- Inside a robot's hollow column, holds a 7 mm cable bundle, so that the twist from the column's turning (225 degrees each way) ends there and never reaches the motor's plugs.
- Datum: the centre of the motor's back face, which looks down; z upward.
- Motor: two M3 threads at (±5, 16), 6 deep. Its sockets, at x ±14, reach to y = 5 and point down.
- Bundle: runs along z through (0, 1.5), held at z = -40 by a nylon clip whose M3 screw sits 8 to the +x side and whose seat lies 4.5 from the bundle's middle, toward +y.
- Column bore: 64.
- Load: tugs of about 10 N.
- Twenty a year; no loose coating near wafers.

The clip has to hang 40 below the motor, beside plugs that need room to come out. An angle does it: a short foot under the two motor screws, and a web that drops at y = 6. That is exactly the clip's seat, and it passes the sockets with 1 mm to spare.

I cut and bend it from 2 mm stainless 304, 26 wide, which needs no coat that could flake. A 10 N tug at the clip bends the web with about 0.4 N m, or some 22 MPa. The sheet is thick enough for an M3 thread of four turns, so the clip's screw needs no nut that could fall into the column. The foot's corners stay within 25 of the axis, well inside the 64 bore.

The model, in FreeCAD:

```python
"""Column bracket. Hangs under the reach motor, and holds the loom so that the turn's twist stops short of the plugs."""

from math import sqrt
import FreeCAD as App
import Part
from FreeCAD import Vector

CLEAR = {2: 2.4, 2.5: 2.9, 3: 3.4, 4: 4.5, 5: 5.5, 6: 6.6, 8: 9, 12: 12.5}
CLIP_T = 1
CLIP_REACH = 4.5

DECK_Z = 780
ACTUATOR = (52, 95)
TRUNK_D = 7
COLUMN_CLIP_AT, COLUMN_BRACKET_SCREWS = (0, 1.5, 645), [(-5, 16), (5, 16)]
BRACKET_T = 2


def clip_eye(d):
    return d / 2 + CLIP_REACH, d / 2 + CLIP_T


REACH_MOTOR_BACK = DECK_Z - ACTUATOR[1]

# The place of a clip whose bundle passes the point COLUMN_CLIP_AT, over a face that looks along -Y
across, rise = clip_eye(TRUNK_D)
x = COLUMN_CLIP_AT[0] + across
face = COLUMN_CLIP_AT[1] + rise
z = COLUMN_CLIP_AT[2] - REACH_MOTOR_BACK

t = BRACKET_T
width = 26
end = COLUMN_BRACKET_SCREWS[0][1] + 5
foot = z - 6


def point(y, z):
    return Vector(-width / 2, y, z)


# The section of the sheet, bent to an inner radius of one thickness
bend_y, bend_z = face + 2 * t, -2 * t
inner, outer = t * sqrt(0.5), 2 * t * sqrt(0.5)
section = Part.Wire([
    Part.LineSegment(point(end, 0), point(bend_y, 0)).toShape(),
    Part.Arc(point(bend_y, 0), point(bend_y - outer, bend_z + outer), point(face, bend_z)).toShape(),
    Part.LineSegment(point(face, bend_z), point(face, foot)).toShape(),
    Part.LineSegment(point(face, foot), point(face + t, foot)).toShape(),
    Part.LineSegment(point(face + t, foot), point(face + t, bend_z)).toShape(),
    Part.Arc(point(face + t, bend_z), point(bend_y - inner, bend_z + inner), point(bend_y, -t)).toShape(),
    Part.LineSegment(point(bend_y, -t), point(end, -t)).toShape(),
    Part.LineSegment(point(end, -t), point(end, 0)).toShape(),
])
piece = Part.Face(section).extrude(Vector(width, 0, 0))

holes = [Part.makeCylinder(CLEAR[3] / 2, t, Vector(u, v, -t)) for u, v in COLUMN_BRACKET_SCREWS]
holes.append(Part.makeCylinder(3 / 2, t, Vector(x, face, z), Vector(0, 1, 0)))

result = piece.cut(holes)
Part.show(result)
```
